- Softens the fall of a bin's lid and sets the height at which it rests, one on each side wall.
- Datum: the front wall's outer face, measured rearward.
- Seat: the side wall's top edge, bare MDF, 3 mm wide (2.8 to 3.2 by batch), sloping 10 degrees. It is free from 0 to 73 mm.
- The shut lid lies parallel to the seat, 2 mm above it. Its pivot is at 81 mm.
- Load: the lid gives 9 N mm about its pivot, shared by both sides, some 30 times a day.
- The lid must lift off freely each time.
- Nothing may overhang into the bin, where litter would catch it.
- 2,000 a year, for dry rooms.

A strip of EVA foam, 50 x 3 x 2 mm, fills the gap and matches the edge's nominal width. It is cut with a simple steel-rule die, which suits thin foam and costs little for 2,000 a year. The die stays at 3 mm when the sheet varies, so the strip is stuck flush with the wall's inner face: on a 2.8 mm sheet the spare 0.2 mm stands outside, and nothing overhangs into the bin.

Adhesive is on the underside only. With tacky foam on top, the lid would stick.

With the strip centred 39 mm from the front, the lid rests 42 mm ahead of its pivot: 9 / 42 = 0.21 N, or about 0.1 N a side. Over 150 mm² that is under 1 kPa, so the foam keeps its height. The 50 mm length gives the adhesive area on so narrow an edge and stays well clear of both ends of the seat.

The model, in OpenSCAD:

```openscad
// Cushion. x = 0 is the strip's middle, 39 mm behind the front wall's outer face, and x runs along the seat; z = 0 is the underside.

$fn = 96;

sheet = 3; // nominal thickness of the wall's MDF, and so the strip's width; the die keeps to it when a batch differs (2.8 to 3.2)
cushion_l = 50;
cushion_t = 2; // red EVA foam, adhesive on its underside only

module cushion() {
    translate([-cushion_l / 2, -sheet / 2, 0])
        cube([cushion_l, sheet, cushion_t]);
}

cushion();
```
